Under the table of a laser cutting machine, this cross member ties the two sides together and also collects the fume from the bay in front of it.

- Welded between two side girders whose faces are 1720 mm apart.
- Datum: middle of the length, underside. Sheet supports rest at height 200, one near the middle and one at each end; worst load 2.3 kN at the middle.
- Lengthwise tubes, 80 wide, meet the front and rear faces at the middle, from height 80 to 200.
- A scrap funnel's rim meets the front face at height 98. Fume must enter above it.
- Two damper boxes lie below, one either side of the middle, each with a 114 mm round opening upward, centred 166 from the middle.
- A slag shield is held by M8 screws in the rear face, at height 176, 200 and 700 either side of the middle.
- Flow 2000 m³/h, with hot dust.
- Quantity: 400 a year.

One closed tube can be both beam and duct, which saves a separate fume channel. A stock 150 x 200 x 8 mm section in S235 is sawn to 1720 mm.

Twelve 60 mm ports go through the front wall only, six on each side of the middle tube. Their centres are at height 134, so their lower edges clear the funnel's rim by 6 mm. Together they open 339 cm², and the air enters at 0.556 / 0.0339 = 16 m/s. Spacing them at 120 mm from 150 to 750 mm draws along nearly the whole width.

Two 114 mm holes in the underside match the damper boxes. They take most of the lower wall, so that section decides the strength: 1.15 kN x 694 mm / 155 cm³ = 5 MPa. The size is set by the airway and the weld faces, not by load.

The 8 mm wall takes the shield's four M8 threads directly, as no nut could be reached inside.

CAD program (CadQuery, mm):

```python
"""Middle header. The origin is at the middle of the tube's section, 100 above the brief's datum; x points to the rear."""

import cadquery as cq

BOTH = (-1, 1)
TUBE = 150
TUBE_WALL = 8
HEADER_H = 200
PIT_HALF = 860
SILL_Z = 130
GIRDER_Z = SILL_Z + 2 * TUBE
HEADER_TOP = GIRDER_Z + HEADER_H
DUCT_W = 200
PORT_D, PORT_Z, PORT_Y = 60, 564, range(150, 800, 120)
BRANCH_PORT_AT = 66
DAMPER_PORT_D = 114

HEADER_Z = GIRDER_Z + HEADER_H / 2
WALL_SCREW_Z = HEADER_TOP - 24
SHIELD_SCREW_D = 8


def box_tube(width, height, wall, length):
    """Cold-formed hollow section to EN 10219."""
    outside = cq.Workplane("XY").box(width, length, height).edges("|Y").fillet(2 * wall)
    inside = cq.Workplane("XY").box(width - 2 * wall, length, height - 2 * wall).edges("|Y").fillet(wall)
    return outside.cut(inside)


# An upper cross tube. It draws fume from the bay ahead and passes it down to two dampers.
tube = box_tube(TUBE, HEADER_H, TUBE_WALL, 2 * PIT_HALF)

ports = (
    cq.Workplane("YZ")
    .pushPoints([(s * y, PORT_Z - HEADER_Z) for y in PORT_Y for s in BOTH])
    .circle(PORT_D / 2)
    .extrude(-TUBE)
)
damper_ports = (
    cq.Workplane("XY")
    .pushPoints([(0, s * (DUCT_W / 2 + BRANCH_PORT_AT)) for s in BOTH])
    .circle(DAMPER_PORT_D / 2)
    .extrude(-HEADER_H)
)
# Tapped holes through the rear wall
shield_screw_holes = (
    cq.Workplane("YZ")
    .pushPoints([(s * y, WALL_SCREW_Z - HEADER_Z) for s in BOTH for y in (200, 700)])
    .circle(SHIELD_SCREW_D / 2)
    .extrude(TUBE)
)

result = tube.cut(ports).cut(damper_ports).cut(shield_screw_holes)
```
